This sleeve ends a removable drone arm and plugs into a socket on the body. Take x = 0 at the face where the two meet, with the arm toward +x.

- Arm: phenolic tube, 30 mm outside, 28 mm inside, starting at x = 7. Four M2 screws pass its wall at x = 18.
- Socket: bore 29 mm to x = -12.5, narrowing to 28 mm at -13.5. A keyway on top, 2.58 mm wide, runs from 0 to -12 and reaches radius 15.9.
- A captive collar slides on from the tube's side before the tube is fitted. Its thread clears 34.4 mm; its rear lip, 29.35 mm in bore, pulls at x = 2.5.
- An O-ring, 25.5 mm inside with 1.5 mm cord, seals in the 28 mm bore.
- A 19 x 8 mm connector snaps into a 1.5 mm wall at x = 0 and floats 0.3 mm.
- Thrust of 41 N acts at x = 228.
- Make 2,400 a year; they fly, so keep them light.

I turn it from 6061-T6 and anodise it, because fit and thin walls matter more here than metal cost. The spigot is 28.92 mm, 0.08 mm under its bore. Its tip drops to 27.85 mm and carries the O-ring groove, so that the ring clears the keyway on its way in.

A hole at x = -10 takes a pressed 2.5 mm pin as the key. The flange is 33.6 mm, small enough to pass the collar's thread and 2.5 mm thick for its lip to pull on.

In the tube, the 27.7 mm shank leaves 0.15 mm for epoxy. A waist between x = 10 and 15 parts the bond into two lands. There the wall is 1 mm: 41 x 218 = 8.9 N m on 454 mm³ gives 20 MPa even without the tube's help. At the screws it is 2.1 mm, about five turns of M2. Beyond x = 21 the bore opens to 25.7 mm, so that the thin end bends with the tube and the bond ends softly.

The part in CadQuery (millimetres):

```python
"""Arm plug."""

import cadquery as cq

BOND = 0.15  # epoxy gap
TUBE_D, TUBE_WALL, TUBE_START = 30, 1, 279
ARM_SCREW_X = 290
ARM_SHANK_D = TUBE_D - 2 * (TUBE_WALL + BOND)  # what is bonded into either end of the tube
JOINT_X = 272
LEAD_IN = 0.5
WEB_T = 1.5  # carries a connector
SPIGOT_D, SPIGOT_L, SPIGOT_PLAY = 29, 17, 0.08
TIP_D = 28
TIP_X = -12.5
TIP_PLAY = 0.15
PLUG_FLANGE_D, PLUG_FLANGE_T, PLUG_NECK_D = 33.6, 2.5, 29.2
PLUG_L, PLUG_BORE = 27, 23.5
PLUG_WAIST_D, PLUG_WAIST = 25.5, (10, 15)
PLUG_TAIL_BORE, PLUG_TAIL_X = 25.7, 21  # thin behind the screws, so that the bond ends softly
PLUG_SEAT = TUBE_START - JOINT_X
ORING_D = 25.5
GROOVE_X = -15.7
GROOVE_W = 2
KEY_D = 2.5
KEY_L = 4
KEY_X = -10
KEY_PRESS = 0.02
SLEEVE_SCREWS, SLEEVE_THREAD = 4, 2
CONN_W = 19
CONN_H = 8
CONN_FLOAT = 0.3  # all round in its window, so that the contacts find each other
CONN_WINDOW = (CONN_W + 2 * CONN_FLOAT, CONN_H + 2 * CONN_FLOAT)


def screw_seats(x, diameter):
    """Four places round an arm's axis (top, side, bottom, side), with z outward."""
    return [cq.Location((x, 0, 0), (1, 0, 0), k * 360 / SLEEVE_SCREWS) * cq.Location((0, 0, diameter / 2))
            for k in range(SLEEVE_SCREWS)]


spigot, tip, step = (SPIGOT_D - SPIGOT_PLAY) / 2, (TIP_D - TIP_PLAY) / 2, TIP_X + TIP_PLAY
section = [
    (0, 0), (WEB_T, 0), (WEB_T, PLUG_BORE / 2), (PLUG_TAIL_X, PLUG_BORE / 2),
    (PLUG_TAIL_X, PLUG_TAIL_BORE / 2), (PLUG_L, PLUG_TAIL_BORE / 2),
    (PLUG_L, ARM_SHANK_D / 2 - LEAD_IN), (PLUG_L - LEAD_IN, ARM_SHANK_D / 2),
    (PLUG_SEAT, ARM_SHANK_D / 2), (PLUG_SEAT, PLUG_NECK_D / 2),
    (PLUG_FLANGE_T, PLUG_NECK_D / 2), (PLUG_FLANGE_T, PLUG_FLANGE_D / 2),
    (0, PLUG_FLANGE_D / 2), (0, spigot), (step + LEAD_IN, spigot), (step, tip),
    (-SPIGOT_L + LEAD_IN, tip), (-SPIGOT_L, tip - LEAD_IN),
    (-SPIGOT_L, PLUG_BORE / 2 + LEAD_IN), (-SPIGOT_L + LEAD_IN, PLUG_BORE / 2), (0, PLUG_BORE / 2),
]
plug = cq.Workplane("XY").polyline(section).close().revolve(360, (0, 0, 0), (1, 0, 0))

for (start, end), d in (((GROOVE_X, GROOVE_X + GROOVE_W), ORING_D), (PLUG_WAIST, PLUG_WAIST_D)):
    groove = cq.Workplane("YZ", origin=(start, 0, 0)).circle(SPIGOT_D / 2).circle(d / 2).extrude(end - start)
    plug = plug.cut(groove)

plug = plug.cut(cq.Workplane("YZ").slot2D(*CONN_WINDOW).extrude(WEB_T))

key_hole = cq.Workplane("XY", origin=(KEY_X, 0, spigot)).circle((KEY_D - KEY_PRESS) / 2).extrude(-KEY_L)
plug = plug.cut(key_hole)

screw_hole = cq.Workplane("XY").circle(SLEEVE_THREAD / 2).extrude(-ARM_SHANK_D / 4)
for seat in screw_seats(ARM_SCREW_X - JOINT_X, ARM_SHANK_D):
    plug = plug.cut(screw_hole.val().moved(seat))

result = plug
```
